On a 5 t transfer cart, a lug under the deck holds the front axle's pivot pin, 247 mm below the deck's underside. When the wheels hit a sill, up to 26 kN pushes the lug rearward at the pin's height; a pair of these props must lead that force to the next cross beam, whose plain back stands 395 mm behind the lug's rear face. Between them, with its back against the lug, hangs a 200 mm rolled channel whose top is at the deck. Its web is 9 mm thick and its 75 mm flanges point rearward, 14.3 mm thick at the root with an 11 mm radius. Two 13 mm hydraulic hoses must cross through the prop 185 mm behind the lug and 147 mm below the deck. Indoor use; 120 a year.

The push arrives below the channel, so the prop has to reach under the channel's lower flange to meet the lug. I laser-cut it from 15 mm S235, a flat profile that needs no bending. A finger 52 mm high, from 210 to 262 mm below the deck, bears on the lug with the pin's height inside it. The pair is squeezed there to 26,000 / (2 x 15 x 52) = 17 MPa on average.

The finger clears the flange by 10 mm. Above it the plate fills the space between the flanges up to the web, with notches 26 mm high that clear the thick flange root. The corners at the flange tips have 10 mm radii. From the finger the lower edge climbs to 100 mm below the deck at the next beam, and the long upper edge is welded to the deck. A 50 mm hole takes both hoses in a rubber grommet and leaves about 29 mm of plate to the sloping edge.

The part in build123d (millimetres):

```python
"""Rear lug gusset.

x runs forward from the cart's middle and y up from the floor: the lug's rear face is at x = 745, the deck's underside at y = 467.
"""

from build123d import *

BASE = (Align.CENTER, Align.CENTER, Align.MIN)
DECK_T = 8
DECK_H = 475
UNDER = DECK_H - DECK_T
BEAM, STIFFENER = (200, 75, 9), (100, 48, 5)
BEAM_LOW = UNDER - BEAM[0]
STIFFENER_LOW = UNDER - STIFFENER[0]
PUMP_BEAM_Y = 350
AXLE_BAY = 580  # between the backs of the two beams that carry the rocker
RIB_T = 15
COPE = (BEAM[1] - BEAM[2] + 4, 26)  # clears a rolled flange, 14.3 thick at the web, and its root radius of 11
LUG_GUSSET_LOW = 205
FLANGE_GAP = 10
HOSE_WAY, HOSE_HOLE = (560, 320), 50  # through the rear pair
REAR_Y = -1165
WHEELBASE = 2200
FRONT_Y = REAR_Y + WHEELBASE


def boss(d, z0, z1, spots=((0, 0),), mode=Mode.ADD):
    """Adds upright round bosses to the piece being built."""
    with Locations(*[(x, y, z0) for x, y in spots]):
        Cylinder(d / 2, z1 - z0, align=BASE, mode=mode)


def holes(d, z0, z1, spots=((0, 0),)):
    boss(d, z0, z1, spots, Mode.SUBTRACT)


def lug_gusset(way, end, low):
    """Props a pivot lug at the pin's height, from under its axle beam to the next cross member."""
    back = FRONT_Y + way * AXLE_BAY / 2
    web, toe, high, notch, finger = back + way * BEAM[2], back + way * (BEAM[2] + COPE[0]), UNDER - COPE[1], BEAM_LOW + COPE[1], BEAM_LOW - FLANGE_GAP
    corners = [(back, LUG_GUSSET_LOW), (toe, LUG_GUSSET_LOW), (end, low), (end, UNDER), (toe, UNDER), (toe, high), (web, high), (web, notch), (toe, notch), (toe, finger), (back, finger)]
    with BuildPart() as gusset:
        with BuildSketch() as outline:
            Polygon(*corners[::way], align=None)
            fillet([v for v in outline.vertices() if abs(v.X - toe) < 0.01 and v.Y < UNDER - 1], FLANGE_GAP)
        extrude(amount=RIB_T)
    return gusset.part


with BuildPart() as gusset:
    add(lug_gusset(-1, PUMP_BEAM_Y, STIFFENER_LOW))
    holes(HOSE_HOLE, 0, RIB_T, [HOSE_WAY])

result = gusset.part
```
